Feet and loose wrap must stay away from the steered wheel at the back of our pallet truck. We need the guard that closes this space, 300 a year, for indoor use.

All positions are from the fork heel (x, toward the drive end), centre line (y) and floor (z). The guard stands on the bumper's base plate at z 50 and is welded to it; the yellow cover above starts at z 351. The drive unit turns about x 378, y 0 and sweeps a 124 mm radius. Castor wheels turn about x 328, y ±271, sweep 79 mm, and with their mounts reach z 128. The shelves that carry them fill z 128 to 138, back to x 391 and in to y ±218. Side skirts end at x 432, y ±187 below z 137. Above z 139 the side housings end at y ±232, x 385 to 391. The yellow cover's slanted faces lie on x + |y| = 616, which the guard should continue.

The drive plate's rear edge is at x 507, with M5 threads at y ±70, z 342.5. Charging contacts go on the rear face at z 200, with M5 screws at y ±65 and a lead between them. Nothing may pass x 515 except the contacts.

The guard has to wrap a turning drive unit and still miss the castors. I cut it from 3 mm S235 and bend it twice by 45°, which gives a rear face and two slanted wings from one flat piece.

The rear face's outside is at x 510, so the inside lies flat on the drive plate's edge at 507. The drive unit reaches 378 + 124 = 502, which leaves 5 mm.

Above z 139 the wings run out to y ±228, 4 mm short of the housings. Carried down at that width, they would come within 74 mm of the castor axes, where the wheels sweep 79. Below z 139 they therefore stop at y ±186, next to the skirts.

Two 5.5 mm holes take the drive plate's screws and two more the charging contacts. A 20 mm hole between those passes the charging lead.

CAD program (CadQuery, mm):

```python
"""Wheel guard."""

import math
import cadquery as cq

SIDES = (1, -1)  # left, right
PLATE = 10
WALL = 6
SHEET = 3
THICK = 15  # drive plate
CLEAR = {3: 3.4, 4: 4.5, 5: 5.5, 6: 6.6, 8: 9, 10: 11, 12: 13}  # screw holes, ISO 273

FRAME_X = 228
FRAME_HALF = 372
DECK_TOP = 350
FRAME_IN, DECK_LOW = FRAME_X + PLATE, DECK_TOP - THICK
HOUSING_END = 232
HOOD_LOW = 139
APRON_Z = 44
APRON_TOP = APRON_Z + WALL
BACK_X, FACET = 510, 616  # the rear face, and x + y along the slanted faces
SKIRT = [(FRAME_IN, FRAME_HALF), (384, FRAME_HALF), (432, 258), (432, 187)]
CHARGE_Z = 200
CHARGE_PITCH = 130
GUARD_SCREW_Y = 70


def both(half):
    """Points on the left side, then their mirror images in reverse."""
    return [*half, *[(x, -y) for x, y in half[::-1]]]


def bent(start, knee, t, r, low, high):
    """A sheet bent 45 degrees at each knee: the outer face runs through start and knee, r is the inside radius."""
    inner_start = (start[0] - t * math.sqrt(0.5), start[1] - t * math.sqrt(0.5))
    inner_knee = (knee[0] - t, knee[1] - t * math.tan(math.pi / 8))
    return (
        cq.Workplane("XY", origin=(0, 0, low))
        .polyline(both([start, knee]) + both([inner_start, inner_knee])[::-1])
        .close()
        .extrude(high - low)
        .edges("|Z")
        .filter(lambda e: abs(e.Center().x - inner_knee[0]) < 0.01)
        .fillet(r)
        .edges("|Z")
        .filter(lambda e: abs(e.Center().x - knee[0]) < 0.01)
        .fillet(r + t)
    )


start, knee = (FACET - HOUSING_END + 4, HOUSING_END - 4), (BACK_X, FACET - BACK_X)
hood = bent(start, knee, SHEET, SHEET, HOOD_LOW, DECK_TOP)
# narrower below, clear of the castors
apron_start = (FACET - SKIRT[-1][1] + 1, SKIRT[-1][1] - 1)
apron = bent(apron_start, knee, SHEET, SHEET, APRON_TOP, HOOD_LOW)

screws = [(s * GUARD_SCREW_Y, DECK_LOW + THICK / 2) for s in SIDES]
contacts = [(s * CHARGE_PITCH / 2, CHARGE_Z) for s in SIDES]
cutters = (
    cq.Workplane("YZ", origin=(BACK_X, 0, 0))
    .pushPoints(screws + contacts)
    .circle(CLEAR[5] / 2)
    .extrude(-SHEET)
    .pushPoints([(-CHARGE_PITCH / 4, CHARGE_Z)])  # charge lead
    .circle(20 / 2)
    .extrude(-SHEET)
)

result = hood.union(apron).cut(cutters)
```
